Turned by hand, this part moves a row of pockets 25.4 mm apart, setting each within 0.5 mm, and must hold its place when released. Measured from the end plate's inner face, two 8 x 22 x 7 mm ball bearings with 12.5 mm inner rings lie outward from 0 and from 179 mm; outside the end plate, a handwheel's blind 8 mm bore runs from 12 to 30.5 mm, its M4 set screw is at 20.5 mm, and its handle, 20.5 mm off centre, ends at 72 mm. The nut, 29 mm long and threaded to suit, starts 16.5 mm inside and travels 101.6 mm against 120 N; fingers may need 20 N at most, the drive is baked at 230 °C, and 40 are made a year.

A 1/2-20 thread advances 1.27 mm a turn, so a pocket is exactly 20 turns and an eighth of a turn is only 0.16 mm. Its lead angle of 1.9° is far below the friction angle, so it locks itself. The hand force is 120 x 6 x tan(1.9° + 11.3°) / 20.5 = 8 N.

The screw is turned from 303 stainless, which cuts a clean thread and resists rust. The thread runs 165 mm, past the nut at both ends of travel. At each end it drops to a 10.5 mm land, which gives the threading tool room to run out and bears on the bearing's inner ring alone.

The journals are 8.005 mm, for a press fit. Beyond them the shaft is 7.97 mm, so that bearing and wheel slide on, and a flat takes the wheel's set screw. A 20 N push at the handle's end stresses the shaft at the bearing by 20 x 65 / 50 = 26 MPa.

The model, in FreeCAD:

```python
"""Lead screw, along z. The end plate's inner face is at z = 9.5, and the handwheel's end points to minus z."""

import FreeCAD as App
import Part
from FreeCAD import Vector

PLATE_T = 9.5
BAR_L = 179
BACK_X = PLATE_T + BAR_L
LEAD_D = 12.7
LAND_D = 10.5
LAND_L = 6
JOURNAL = 8
BEARING_W = 7
SEAT_D, SHAFT_D = JOURNAL + 0.005, JOURNAL - 0.03  # k5 under the bearings, a slip fit in the wheel
SHAFT_X, FLAT_X, FLAT_L, FLAT_DEPTH = -20, -11, 8, 0.5


def turned(profile):
    """A piece of revolution about z, from its (radius, z) corners."""
    points = [Vector(r, 0, z) for r, z in profile]
    face = Part.Face(Part.makePolygon(points + points[:1]))
    return face.revolve(Vector(0, 0, 0), Vector(0, 0, 1), 360)


def lead_screw_end(tip, shoulder, s):
    """From the thread out to one tip: lead-in, land, journal and the slimmer end."""
    land, seat, r = shoulder - s * LAND_L, shoulder + s * BEARING_W, SEAT_D / 2
    return [(LEAD_D / 2, land - s * (LEAD_D - LAND_D) / 2), (LAND_D / 2, land), (LAND_D / 2, shoulder),
            (r, shoulder), (r, seat), (SHAFT_D / 2, seat + s * 0.5), (SHAFT_D / 2, tip - s * 0.4), (SHAFT_D / 2 - 0.4, tip), (0, tip)]


SCREW_NEAR = lead_screw_end(SHAFT_X, PLATE_T, -1)
SCREW_FAR = lead_screw_end(BACK_X + BEARING_W + 2, BACK_X, 1)

screw = turned(SCREW_NEAR[::-1] + SCREW_FAR)

# flat for the wheel's set screw
flat = Part.makeBox(JOURNAL, 2 * FLAT_DEPTH, FLAT_L,
                    Vector(-JOURNAL / 2, -JOURNAL / 2 - FLAT_DEPTH, FLAT_X - FLAT_L / 2))

result = screw.cut(flat)
Part.show(result)
```
